Behind a servo motor, one piece carries the rear rotor bearing and the encoder. The datum is its joint with the frame; positive is into the motor.
- The frame's bore is 113 H6, 23.6 mm deep, sealed by a 1.5 mm O-ring. Its outline is 128 mm square, with the corners notched to 42 mm from the centre lines at a 14 mm inside radius.
- Four M5 tie screws stand at 34 and 57.5 mm from the centre lines, every 90 degrees.
- A 6203 bearing (40 x 12) sits from 1.6 to 13.6 and slides. A 30 x 39 mm wave washer behind it presses with about 120 N.
- Winding ends begin at 9, outside a radius of 35 mm.
- The encoder seats at -5, on a 20 mm pilot, with three M3 screws at a radius of 29.5 mm.
- Its cover has four M4 screws on a 95 mm circle and a gasket squeezed to 0.8 mm, on a face at -3.
- Splash-tight; 3,000 a year.

Many small features and light loads suit a die casting in A380. The plate is 3 mm thick, with 3 degrees of draft.

The bearing sits in a hub of 47 mm outside, reaching 14 mm into the motor. Behind the 40 mm seat a 33 mm opening leaves a ledge for the wave washer. The middle of the web is dished outward by 2 mm, which makes the encoder's raised seat without a thick lump of metal. Ribs 2.5 mm thick tie the hub to the spigot and to the encoder's screw posts.

Spigot, joint face and bearing seat are turned in one holding, so the bearing stays true to the frame. The spigot is 112.98 mm, with an O-ring groove 1.2 deep.

The M4 and M3 holes end blind in bosses, so they open no path for water. The M4 bosses stop at 9 mm, where the winding begins. Four pads, 0.8 mm high, stop the cover once its gasket is squeezed.

The part in CadQuery (millimetres):

```python
"""Rear bracket."""

import math
import cadquery as cq

LEAD = 0.5
SPIGOT_PLAY = 0.02  # the js6 spigot is so much smaller than the frame's H6 bore
RUBBER_T = 0.8
PLUG_D = 9.73  # R 1/8 pipe thread
THREADS = {3: (0.5, 2.5), 4: (0.7, 3.3), 5: (0.8, 4.2), 8: (1.25, 6.8), PLUG_D: (0.907, 8.8)}  # pitch, tap drill
DRILL_POINT = 0.3  # of the diameter, at 118 degrees
B6203 = (17, 40, 12)
ORING_DEPTH = 1.2
ORING_GROOVE = 2
MOTOR_SPIGOT = 5.5
FRAME_HALF = 64
FRAME_NOTCH = 42
FRAME_NOTCH_R = 14
FRAME_EDGE_R = 1
TIE_AT = (34, 57.5)
TIE_HOLE = 5.8
REAR_SEAT_D = 113
BRACKET_T = 3
PLATEAU_D, PLATEAU_H, BRACKET_BORE, SPIGOT_BORE, REAR_HUB_D, REAR_HUB_H, WAVE_BORE = 80, 2, 20, 106, 47, 14, 33
RIB_T = 2.5
RIB_H = 4.5
BOSS_H = 9
DIE_DRAFT = 3
COVER_SCREW_R = 47.5
COVER_PAD_D = 7
COVER_TAP = 8.8
POST_R, POST_ANGLES, POST_D, POST_TAP = 29.5, (30, 150, 270), 7, 7.3


def polar(r, angle):
    return (r * math.cos(math.radians(angle)), r * math.sin(math.radians(angle)))


def circle_of(d, count, start=0):
    return [polar(d / 2, start + 360 * k / count) for k in range(count)]


def slope(degrees):
    return math.tan(math.radians(degrees))


TIES_AT = circle_of(2 * math.hypot(*TIE_AT), 4, math.degrees(math.atan2(TIE_AT[1], TIE_AT[0])))
COVER_SCREW_AT = circle_of(2 * COVER_SCREW_R, 4, 45)
POST_AT = [polar(POST_R, a) for a in POST_ANGLES]


def half_section(points):
    """A face in XZ through (diameter, z) points; a third number chamfers the corner, or rounds it if negative."""
    section = cq.Face.makeFromWires(cq.Wire.makePolygon([cq.Vector(p[0] / 2, 0, p[1]) for p in points], close=True))
    for d, z, *edge in points:
        if edge:
            at = cq.Vector(d / 2, 0, z)
            corner = min(section.Vertices(), key=lambda v: (v.Center() - at).Length)
            section = section.chamfer2D(edge[0], [corner]) if edge[0] > 0 else section.fillet2D(-edge[0], [corner])
    return section


def turned(points):
    return cq.Workplane("XZ").add(half_section(points)).revolve(360, (0, 0, 0), (0, 1, 0))


def cone(d, z0, z1, draft):
    """A round that is d across at z0 and narrows toward z1."""
    return turned([(0, z0), (d, z0), (d - 2 * abs(z1 - z0) * slope(draft), z1), (0, z1)])


def drill_depth(d, tapped):
    return tapped + 2 * THREADS[d][0]


def tapped_hole(d, depth):
    """A tapped hole that goes up from z = 0."""
    core, deep = THREADS[d][1], drill_depth(d, depth)
    return turned([(0, -1), (d, -1), (d, depth), (core, depth), (core, deep), (0, deep + DRILL_POINT * core)])


def notched_square(half, notch, notch_r, edge_r, z=0):
    corners = []
    for sx, sy in ((1, 1), (-1, 1), (-1, -1), (1, -1)):
        notch_corners = [(sx * half, sy * notch), (sx * notch, sy * notch), (sx * notch, sy * half)]
        corners += notch_corners if sx * sy > 0 else notch_corners[::-1]
    outline = cq.Face.makeFromWires(cq.Wire.makePolygon([cq.Vector(x, y, z) for x, y in corners], close=True))
    outline = outline.fillet2D(notch_r, [v for v in outline.Vertices() if max(abs(v.X), abs(v.Y)) < half - 1e-3])
    outline = outline.fillet2D(edge_r, [v for v in outline.Vertices() if abs(min(abs(v.X), abs(v.Y)) - notch) < 1e-3 and max(abs(v.X), abs(v.Y)) > half - 1e-3])
    return outline.outerWire()


ORING_FROM = 1.5  # groove to shoulder


def oring_groove(bore, z):
    root = bore - 2 * ORING_DEPTH
    return turned([(root, z), (bore, z), (bore, z + ORING_GROOVE), (root, z + ORING_GROOVE)])


BRACKET_SPIGOT = [(REAR_SEAT_D - SPIGOT_PLAY, MOTOR_SPIGOT, LEAD), (REAR_SEAT_D - SPIGOT_PLAY, 0)]
BRACKET_SEAT = [(B6203[1], REAR_HUB_H, LEAD), (B6203[1], 0), (WAVE_BORE, 0), (WAVE_BORE, -PLATEAU_H), (BRACKET_BORE, -PLATEAU_H), (BRACKET_BORE, -BRACKET_T - PLATEAU_H)]


def bracket_plate():
    """The flange, widest at its front face."""
    less = BRACKET_T * slope(DIE_DRAFT)
    plate = cq.Solid.makeLoft([
        notched_square(FRAME_HALF, FRAME_NOTCH, FRAME_NOTCH_R, FRAME_EDGE_R),
        notched_square(FRAME_HALF - less, FRAME_NOTCH - less, FRAME_NOTCH_R + less, FRAME_EDGE_R - less, -BRACKET_T),
    ], True)
    return cq.Workplane(obj=plate)


def bracket_rib(reach):
    """A drafted rib along +x, from the bearing hub out to reach."""
    start = B6203[1] / 2 + 1
    root = RIB_T / 2 + (RIB_H + PLATEAU_H) * slope(DIE_DRAFT)
    return (
        cq.Workplane("YZ", origin=(start, 0, 0))
        .polyline([(-root, -PLATEAU_H), (root, -PLATEAU_H), (RIB_T / 2, RIB_H), (-RIB_T / 2, RIB_H)])
        .close()
        .extrude(reach - start)
    )


def bracket_dish(spigot, bore, top):
    """The half section from the bearing hub over the web to the spigot."""
    return [*bore, (PLATEAU_D - 0.4, -BRACKET_T - PLATEAU_H, -0.8), (PLATEAU_D, -BRACKET_T), (spigot[-1][0], -BRACKET_T), *spigot[::-1], (SPIGOT_BORE + 1, spigot[0][1]), (SPIGOT_BORE, 0, -1),
            (PLATEAU_D - 4, 0, -2), (PLATEAU_D - 8, -PLATEAU_H, -2), (REAR_HUB_D + 1.6, -PLATEAU_H, -1.5), (REAR_HUB_D, top)]


bracket = bracket_plate().circle(SPIGOT_BORE / 2).cutThruAll()
bracket = bracket.union(turned(bracket_dish(BRACKET_SPIGOT, BRACKET_SEAT, REAR_HUB_H)))

# Ribs and screw bosses on the inside, and the pads on which the cover stops once its gasket is squeezed.
for angles, reach in (((45, 135, 225, 315), SPIGOT_BORE / 2 + 1), (POST_ANGLES, POST_R)):
    for a in angles:
        bracket = bracket.union(bracket_rib(reach).rotate((0, 0, 0), (0, 0, 1), a))
for x, y in COVER_SCREW_AT:
    bracket = bracket.union(cone(8.4, 0, BOSS_H, DIE_DRAFT).translate((x, y, 0)))
    bracket = bracket.union(cone(COVER_PAD_D, -BRACKET_T, -BRACKET_T - RUBBER_T, DIE_DRAFT).translate((x, y, 0)))
for x, y in POST_AT:
    bracket = bracket.union(cone(POST_D, -PLATEAU_H, BOSS_H - 3, DIE_DRAFT).translate((x, y, 0)))

bracket = bracket.cut(oring_groove(REAR_SEAT_D, ORING_FROM))
bracket = bracket.pushPoints(TIES_AT).circle(TIE_HOLE / 2).cutThruAll()
for x, y in COVER_SCREW_AT:
    bracket = bracket.cut(tapped_hole(4, COVER_TAP).translate((x, y, -BRACKET_T - RUBBER_T)))
for x, y in POST_AT:
    bracket = bracket.cut(tapped_hole(3, POST_TAP).translate((x, y, -BRACKET_T - PLATEAU_H)))

result = bracket
```
